Six threaded openings in a brass pump head give access to the check valves. Each needs a closure that a fitter can remove with a spanner; that makes 36,000 a year.

From the head's face inward:
- a 25 mm bore, 3.3 mm deep, for an O-ring of 21 × 2.5 mm;
- an M24 × 1.5 thread down to 12.5 mm;
- the valve's plastic cage, whose top lies at 10 mm and must be kept from rising.

The openings are 35 mm apart in a row, and a socket has to fit over one plug beside the next. Outside there are 20 mm of height.

Pressure reaches 155 bar, on some plugs steadily and on others once a turn at 950 rpm. Over the O-ring's 25 mm that is 15.5 MPa × 491 mm² = 7.6 kN. The outside is sprayed with water and should keep its looks.

I forge the hexagon, flange and a dimple in CW617N brass, then turn and thread the shank and chrome the part. Turned from hexagon bar, it would need stock wide enough for the 30 mm flange.

The hexagon is 23.9 mm across flats, so its corners reach 13.8 mm from the centre and leave 21 mm to the next plug's axis for a socket. The flanges keep 5 mm between them. The dimple, 14.5 mm wide and 7 mm deep, takes out brass that carries nothing.

The flange seats on the head, and the shank ends 10 mm in, at the top of the cage: it holds the cage without crushing it. Under the flange a groove 21 mm in diameter squeezes the 2.5 mm O-ring to 2 mm. That leaves 5.7 mm of full thread. Where the head's thread crests cut across it, at 22.4 mm diameter, three quarters of that length is the plug's brass, and the shear stress is about 7.6 kN / (0.75 × π × 22.4 mm × 5.7 mm) = 25 MPa.

The part in FreeCAD (millimetres):

```python
"""Valve plug."""

import FreeCAD as App
import Part
from FreeCAD import Vector
from math import atan2, cos, pi, radians, sin, tan

PLUG_AF, PLUG_H, PLUG_FLANGE, PLUG_FLANGE_T, DIMPLE = 24, 9.5, 30, 2.5, 14.5
FINE = 1.5  # pitch of the thread
PLUG_THREAD = 24
PLUG_L = 10
GLAND_W = 3.15

Z_AXIS = Vector(0, 0, 1)


def slope(angle):
    return tan(radians(angle))


def spin(*points):
    """Revolves (radius, height) points about the Z axis."""
    outline = [Vector(r, 0, z) for r, z in points]
    face = Part.Face(Part.makePolygon(outline + outline[:1]))
    return face.revolve(Vector(), Z_AXIS, 360)


def hexagon(af, z0, z1, taper=0):
    """A hexagon with its top corners turned off."""
    bottom = af / 2
    top = bottom - (z1 - z0) * slope(taper)
    section = Part.makePolygon([
        Vector(-af, -bottom, z0), Vector(-af, bottom, z0), Vector(-af, top, z1), Vector(-af, -top, z1),
        Vector(-af, -bottom, z0),
    ])
    # three slabs, each with one pair of opposite flats
    slab = Part.Face(section).extrude(Vector(2 * af, 0, 0))
    prism = slab.common(slab.rotated(Vector(), Z_AXIS, 60)).common(slab.rotated(Vector(), Z_AXIS, 120))
    return prism.cut(spin((af * 0.47, z1), (af, z1), (af, z1 - af * 0.53 * slope(25))))


def make_valve_plug():
    r, g = PLUG_THREAD / 2, PLUG_THREAD / 2 - FINE
    body = spin(
        (0, -PLUG_L), (r - 1, -PLUG_L), (r, 1 - PLUG_L), (r, -GLAND_W), (g, -GLAND_W), (g, 0), (PLUG_FLANGE / 2, 0),
        (PLUG_FLANGE / 2, PLUG_FLANGE_T), (0, PLUG_FLANGE_T),
    )
    rim = [e for e in body.Edges if e.BoundBox.ZMin > PLUG_FLANGE_T - 0.01]
    body = body.makeFillet(0.8, rim)

    # dimple with a rounded bottom corner
    corner_r, corner_z = DIMPLE / 2 - 1.5, PLUG_H - 7
    lean = atan2(1.5, 7)  # of the wall from the vertical
    setback = 5 * tan((pi / 2 - lean) / 2)  # from the corner to the ends of its arc
    middle = (pi / 2 + lean) / 2  # of the arc, below the horizontal
    arc_top = Vector(corner_r + setback * sin(lean), 0, corner_z + setback * cos(lean))
    arc_middle = Vector(corner_r - setback + 5 * cos(middle), 0, corner_z + 5 - 5 * sin(middle))
    arc_bottom = Vector(corner_r - setback, 0, corner_z)
    profile = Part.Wire([
        Part.makeLine(Vector(0, 0, PLUG_H), Vector(DIMPLE / 2, 0, PLUG_H)),
        Part.makeLine(Vector(DIMPLE / 2, 0, PLUG_H), arc_top),
        Part.Arc(arc_top, arc_middle, arc_bottom).toShape(),
        Part.makeLine(arc_bottom, Vector(0, 0, corner_z)),
        Part.makeLine(Vector(0, 0, corner_z), Vector(0, 0, PLUG_H)),
    ])
    dimple = Part.Face(profile).revolve(Vector(), Z_AXIS, 360)

    return body.fuse(hexagon(PLUG_AF - 0.1, PLUG_FLANGE_T, PLUG_H, 1.5)).cut(dimple).removeSplitter()


result = make_valve_plug()
Part.show(result)
```
